Closes the far end of a belt-driven stage's frame and carries the wheel that turns the belt back. Datum: the frame's end face x = 0; y from its middle towards the belt, z from mid-height.
- Frame: 50.8 × 25.4, two 1/4-20 threads at y = ±12.7, 15 deep. Its hollow is 16.4 wide, narrows at 45° from z = ±2.9 to 7.5 wide at ±7.4, and ends at ±10.5.
- A loose 6 mm square bar lies in the hollow, z = 4.5 to 10.5, up to 0.2 from the end. It must be held there during assembly.
- Idler: 15 across, 10 wide, axis x = 15, y = 12.7, z = 0. It has two 5 × 9 × 3 bearings with inner rings 7 across.
- Axle: 5 h7 × 24 dowel, drawn out by a screw in its end.
- Belt: 6 wide, between 5.36 and 6.74 above and below the axis, threaded by hand.
- Pull towards the frame: 80 N at rest, 186 N in a jam.
- Room: 50 beyond the frame. 200 a year.

The belt's pull presses this part onto the frame, so a printed PETG block with two lightly tightened screws will do. It is flush with the frame and 25.4 long.

The idler drops into a pocket that opens below and prints facing up. The pocket's round end leaves 0.4 round the flanges, so the wheel rests nearly in line while the axle goes in. Bosses 6.8 across touch only the inner rings, with 0.4 end play.

The axle's hole is reamed 4.97 through the outer wall and into the inner one, for a light press fit. The shorter seat is 5.5 long: 93 / (5 × 5.5) = 3.4 MPa in a jam.

The screws sit in deep 11.5 counterbores on 3 mm of plastic. One passes through the idler's pocket, so that screw goes in first, and its opening then gives access for threading the belt. Two windows 7.6 wide let the belt runs through.

A spigot 2.4 long fits the hollow with about 0.3 to spare, and its notch carries the bar.

CAD program (CadQuery, mm):

```python
"""Idler cap. The face x = 0 lies on the body's end."""

import cadquery as cq

UNC_CLEAR = 6.8
LEAD_IN = 0.4
GRID = 25.4
BODY_L, BODY_W, BODY_H, BODY_R = 378, 2 * GRID, GRID, 1.5
SLOT_Y = GRID / 2
LIP = 2.2
TOP = BODY_H / 2
UNDER_LIP = TOP - LIP
BAR_W = 6
BAR_PLAY = 0.2
IDLER_X = 393
CAP_L, CAP_SINK_D = 25.4, 11.5
CAP_SEAT = 3
IDLER_D, IDLER_W, IDLER_ROOM = 15, 10, 0.4
BOSS_D, BOSS_H, END_PLAY = 6.8, 0.6, 0.4
AXLE_HOLE = 4.97
AXLE_DEPTH = 25.5
WINDOW_W, WINDOW_LOW = 7.6, 4.8
SPIGOT_W, SPIGOT_H, SPIGOT_L, SPIGOT_CUT = 15.8, 13, 2.4, 3.7
IDLER_AT = IDLER_X - BODY_L


def spigot():
    """It fits the profile's hollow, and a notch in it carries the nut bar's end, either way up."""
    notches = (
        cq.Workplane("YZ")
        .pushPoints([(0, s * (UNDER_LIP - BAR_W / 2)) for s in (-1, 1)])
        .rect(BAR_W + 2 * BAR_PLAY, BAR_W + 2 * BAR_PLAY)
        .extrude(-SPIGOT_L)
    )
    return (
        cq.Workplane("YZ")
        .rect(SPIGOT_W, SPIGOT_H)
        .extrude(-SPIGOT_L)
        .edges("|X")
        .chamfer(SPIGOT_CUT)
        .cut(notches)
    )


room, wall = IDLER_D / 2 + IDLER_ROOM, (IDLER_W + END_PLAY) / 2 + BOSS_H
cap = cq.Workplane("YZ").rect(BODY_W, BODY_H).extrude(CAP_L).edges("|X").fillet(BODY_R)
# spigot
cap = cap.union(spigot()).faces("<X").edges().chamfer(LEAD_IN)
# idler pocket, open below; its round end cradles the flanges in line with the axle's hole
pocket = (
    cq.Workplane("XZ", origin=(IDLER_AT, SLOT_Y, 0))
    .moveTo(-room, -TOP)
    .lineTo(-room, 0)
    .threePointArc((0, room), (room, 0))
    .lineTo(room, -TOP)
    .close()
    .extrude(wall, both=True)
)
cap = cap.cut(pocket)
cap = cap.newObject(cap.faces("<Z").val().innerWires()).edges().chamfer(LEAD_IN)
# two screws; the one on the belt's side passes through the idler's pocket
cap = (
    cap.faces(">X")
    .workplane(origin=(CAP_L, 0, 0))
    .rarray(GRID, 1, 2, 1)
    .cboreHole(UNC_CLEAR, CAP_SINK_D, CAP_L - CAP_SEAT)
)
# ways for the two belt runs
upper_way = (
    cq.Workplane("YZ")
    .center(SLOT_Y, (WINDOW_LOW + room) / 2)
    .rect(WINDOW_W, room - WINDOW_LOW)
    .extrude(IDLER_AT)
)
lower_way = (
    cq.Workplane("YZ")
    .center(SLOT_Y, -(WINDOW_LOW + TOP) / 2)
    .rect(WINDOW_W, TOP - WINDOW_LOW)
    .extrude(IDLER_AT)
)
cap = cap.cut(upper_way).cut(lower_way)
# bosses that touch only the bearings' inner rings
for s in (-1, 1):
    boss = cq.Solid.makeCone(
        BOSS_D / 2 + BOSS_H,
        BOSS_D / 2,
        BOSS_H,
        pnt=cq.Vector(IDLER_AT, SLOT_Y + s * wall, 0),
        dir=cq.Vector(0, -s, 0),
    )
    cap = cap.union(cq.Workplane(obj=boss))
# reamed hole: the axle is pressed through the outer wall and into the inner one until it is flush
cap = (
    cap.faces(">Y")
    .workplane(origin=(IDLER_AT, BODY_W / 2, 0))
    .cskHole(AXLE_HOLE, AXLE_HOLE + 2 * LEAD_IN, 90, AXLE_DEPTH)
)

result = cap
```
